The top of a cart-carrying vehicle takes a flat-bottomed cart of 200 kg, which may bear along the middle line only. It rests on two steel rails, 388 mm long and 18 wide, that run fore and aft 182 mm either side of the middle. Each has three M6 threads, at 0 and ±180 mm along it and 185 mm from the middle line. Nothing may stand above the surface except the customer's cart locators, which need four M5 threads on a 476 x 300 mm rectangle. Seen from above it should match the body below: 680 x 450 mm, ends bowed to R750, corners R80. A motor ends 10 mm under it.

A flat plate does the whole job, laser-cut from S235 to the body's outline. Thickness is the one real choice, and sag decides it.

With 200 kg in a line midway between the rails, 6 mm plate sees 1,962 x 364 / 4 = 179 N m over the rails' 388 mm length. That is 77 MPa, with 1.4 mm of sag. A 4 mm plate would sag 4.6 mm and use up nearly half the room over the motor. The 6 mm also takes the screws: a countersunk M6 head goes 3.4 mm deep and leaves 2.6 mm under it, and the locators' M5 threads get six millimetres of length.

Holes are drilled, countersunk and tapped from above in one go. The plate weighs about 14 kg, so one person can lift it off for service.

The part in CadQuery (millimetres):

```python
"""Deck."""

import math
import cadquery as cq

SIDES = (-1, 1)  # left, right; also front, rear
CLEAR = {3: 3.4, 4: 4.5, 5: 5.5, 6: 6.6}  # clearance holes
SINK = {5: 11.2, 6: 13.44}  # countersinks for ISO 10642
LENGTH = 680
WIDTH = 450
END_R, CORNER_R = 750, 80
ROLL_FLAT = 2.5  # straight between a bowed end and the corner beside it, as on the body below
DECK_T, DECK_SCREWS, DECK_HOLES = 6, (180, 185), (476, 300)


def corner_of(length, width, end_r, corner_r):
    """Half the angle that a bowed end spans, in radians, and the centre of the corner beside it."""
    angle = math.asin((width / 2 - corner_r) / math.hypot(end_r - corner_r, ROLL_FLAT)) - math.atan(ROLL_FLAT / (end_r - corner_r))
    return angle, cq.Vector(length / 2 - end_r + (end_r - corner_r) * math.cos(angle) - ROLL_FLAT * math.sin(angle), width / 2 - corner_r)


SHELL_PLAN = (LENGTH, WIDTH, END_R, CORNER_R)


def plan(sizes=SHELL_PLAN):
    """Straight sides, bowed ends and round corners."""
    length, width, end_r, corner_r = sizes
    angle, centre = corner_of(*sizes)
    middle = (angle + math.pi / 2) / 2
    way = cq.Vector(math.cos(angle), math.sin(angle))
    bow_end = cq.Vector(length / 2 - end_r, 0) + way * end_r
    corner_start, corner_end = centre + way * corner_r, centre + cq.Vector(0, corner_r)
    corner_mid = centre + cq.Vector(math.cos(middle), math.sin(middle)) * corner_r
    return (
        cq.Workplane("XY")
        .moveTo(0, -width / 2)
        .lineTo(corner_end.x, -corner_end.y)
        .threePointArc((corner_mid.x, -corner_mid.y), (corner_start.x, -corner_start.y))
        .lineTo(bow_end.x, -bow_end.y)
        .threePointArc((length / 2, 0), (bow_end.x, bow_end.y))
        .lineTo(corner_start.x, corner_start.y)
        .threePointArc((corner_mid.x, corner_mid.y), (corner_end.x, corner_end.y))
        .lineTo(0, width / 2)
        .mirrorY()
    )


DECK_SCREW_AT = [(k * DECK_SCREWS[0], side * DECK_SCREWS[1]) for side in SIDES for k in (-1, 0, 1)]

deck = (
    plan()
    .extrude(DECK_T)
    .faces(">Z")
    .workplane(origin=(0, 0, DECK_T))
    .pushPoints(DECK_SCREW_AT)
    .cskHole(CLEAR[6], SINK[6], 90)
    .faces(">Z")
    .workplane(origin=(0, 0, DECK_T))
    .rarray(*DECK_HOLES, 2, 2)
    .hole(5)  # M5 for a load locator
)

result = deck
```
